Two ball bearings in a drone's motor need their inner rings held apart. Measured up from the lower bearing's top face, the upper bearing begins at 17 mm. The inner rings are 12 mm in bore and 17.1 mm across, and the outer rings begin at 17.5 mm. Around the gap lies a fixed bore of 24 mm, from 0 to 15 mm. The 12.005 mm shaft is pressed in last, from above and out of sight, so the part must already stand near the axis; the shaft's end is chamfered to 11 mm. A screw then clamps rings and part together with up to 4 kN, and they turn at up to 4,400 rpm. We need 600 a year.

The part has two jobs: to set 17 mm exactly, and to wait on the axis for a shaft that nobody can see. It is turned from 6061 bar and faced at both ends.

A middle flange, 23.6 mm across and 3 mm wide, keeps it within 0.2 mm of the axis in the 24 mm bore. Chamfers of 0.5 mm at both ends of the hole catch the shaft. The hole is 12.2 mm, so on the shaft the part can shift by only 0.1 mm and the flange never touches the fixed bore.

The ends are 15.5 mm across and so press on the inner rings alone. Outside the chamfer each has 52 mm2, and 4 kN gives 77 MPa, well below the alloy's yield. Both halves are alike, so it fits either way up.

CAD program (CadQuery, mm):

```python
"""Bearing spacer. Its flange keeps it within 0.2 of the axis until the shaft comes."""

import cadquery as cq

LEAD_IN = 0.5
BEARING = dict(bore=12, width=8, z=(49, 74), spacer_d=15.5, flange=(23.6, 3))  # 6001, sealed on both sides

SPACER_LENGTH = BEARING["z"][1] - BEARING["z"][0] - BEARING["width"]

bore, (flange_d, flange) = BEARING["bore"] + 0.2, BEARING["flange"]

collar = (
    cq.Workplane("XY", origin=(0, 0, (SPACER_LENGTH - flange) / 2))
    .circle(flange_d / 2)
    .extrude(flange)
)

result = (
    cq.Workplane("XY")
    .circle(BEARING["spacer_d"] / 2)
    .extrude(SPACER_LENGTH)
    .union(collar)
    .faces(">Z")
    .workplane()
    .hole(bore)
    .edges(cq.selectors.RadiusNthSelector(0))
    .chamfer(LEAD_IN)
)
```
